A rail camera dolly drags its mains tether and fibre beside the track, and this post holds them clear of the wheels. It stands out level and square from the outer face of a 12 mm side plate, which offers one Ø9 hole. Clamp jaws 20 mm wide, bored to suit the post, grip it with their middle 175 mm from that face; a snagged cable pulls there with 170 N along the rails. A whip aerial with an M8 stud 12 mm long goes on the outer end. It lives outdoors in rain, and 20 are needed a year.

The snag decides the diameter. At the plate the moment is 170 N × 175 mm = 29.8 N m, and the section there is weakened by the fixing thread. A Ø16 bar with an M8 hole sees 79 MPa, which 6061-T6 bears about three times over. A Ø12 bar with the same hole would reach about 220 MPa, too near yield.

I use drawn round bar, faced to 190 mm, so that it ends 5 mm beyond the jaws. Each end has an M8 thread 16 mm deep: one takes the screw through the plate, the other the aerial's stud. With both ends alike it can't be fitted the wrong way round. The ends get a 0.5 mm chamfer, and the bar is anodised against the weather.

The model, in build123d:

```python
"""Cable post."""

import math
from typing import NamedTuple
from build123d import *

UP = (0, 0, 1)
DOWN = (0, 0, -1)
PITCH = {2.5: 0.45, 3: 0.5, 4: 0.7, 5: 0.8, 6: 1, 8: 1.25, 10: 1.5}  # ISO 261 coarse threads
LEAD = 0.5  # lead-in chamfer of bores and shaft ends
POST_D = 16
POST_L = 190


def outline(points):
    """A face through the corners (x, y) or (x, y, radius)."""
    path, ends = [Vector(*p[:2]) for p in points], []
    for k, (p, at) in enumerate(zip(points, path)):
        if len(p) < 3:
            ends.append((at, None, at))
            continue
        a, b = (path[k - 1] - at).normalized(), (path[(k + 1) % len(path)] - at).normalized()
        half = math.acos(a.dot(b)) / 2
        ends.append((at + a * (p[2] / math.tan(half)), at + (a + b).normalized() * (p[2] / math.sin(half) - p[2]), at + b * (p[2] / math.tan(half))))
    return joined(ends)


def joined(ends):
    edges = []
    for (start, middle, end), after in zip(ends, ends[1:] + ends[:1]):
        if middle is not None:
            edges.append(Edge.make_three_point_arc(start, middle, end))
        if (after[0] - end).length > 1e-6:
            edges.append(Edge.make_line(end, after[0]))
    face = Face(Wire(edges))
    return face if face.normal_at().Z > 0 else -face


def half_section(points):
    """The face that is revolved about z, from (radius, z) corners."""
    return Plane.XZ * outline(points)


def ring(bore, outside, low, high, edge=0):
    """Corners of a sleeve's section, with its outer edges chamfered."""
    rim = [(outside / 2 - edge, low), (outside / 2, low + edge), (outside / 2, high - edge), (outside / 2 - edge, high)] if edge else [(outside / 2, low), (outside / 2, high)]
    return [(bore / 2, low), *rim, (bore / 2, high)]


class Holes(NamedTuple):
    """Like holes that start at the given points and run one way."""

    kind: str
    d: float
    at: list
    way: tuple
    depth: float
    through: bool = True
    pitch: float = 0
    mouth: float = 0  # diameter of a countersink or counterbore
    step: float = 0  # depth of a counterbore

    @property
    def core(self):
        return round(self.d - self.pitch, 2)

    @property
    def drilled_to(self):
        return self.depth if self.through else self.depth + 3 * self.pitch


def tapped(d, at, way, depth, through=False, pitch=0):
    return Holes("tap", d, at, way, depth, through, pitch or PITCH[d])


def drill(table):
    """Cuts a table of holes from the part in hand. Threads stand at their major diameter."""
    for holes in table:
        r, mouth = holes.d / 2, holes.mouth / 2
        top = [(mouth, 0), (mouth, holes.step), (r, holes.step)] if holes.step else [(mouth, 0), (r, mouth - r)] if mouth else [(r, 0)]
        end = [(0, holes.depth)] if holes.through else [(holes.core / 2, holes.depth), (holes.core / 2, holes.drilled_to), (0, holes.drilled_to + 0.3 * holes.core)]
        tool = Solid.revolve(half_section([(0, -1), (top[0][0], -1), *top, (r, holes.depth), *end]), 360, Axis.Z)
        add([Plane(at, z_dir=holes.way) * tool for at in holes.at], mode=Mode.SUBTRACT)


def rod_holes(length, thread, depth):
    return [tapped(thread, [(0, 0, 0)], UP, depth), tapped(thread, [(0, 0, length)], DOWN, depth)]


def rod(d, length, thread, depth):
    """A round bar with a tapped hole in each end."""
    with BuildPart() as part:
        revolve(half_section(ring(0, d, 0, length, LEAD)), Axis.Z)
        drill(rod_holes(length, thread, depth))
    return part.part


POST = (POST_D, POST_L, 8, 16)

result = rod(*POST)
```
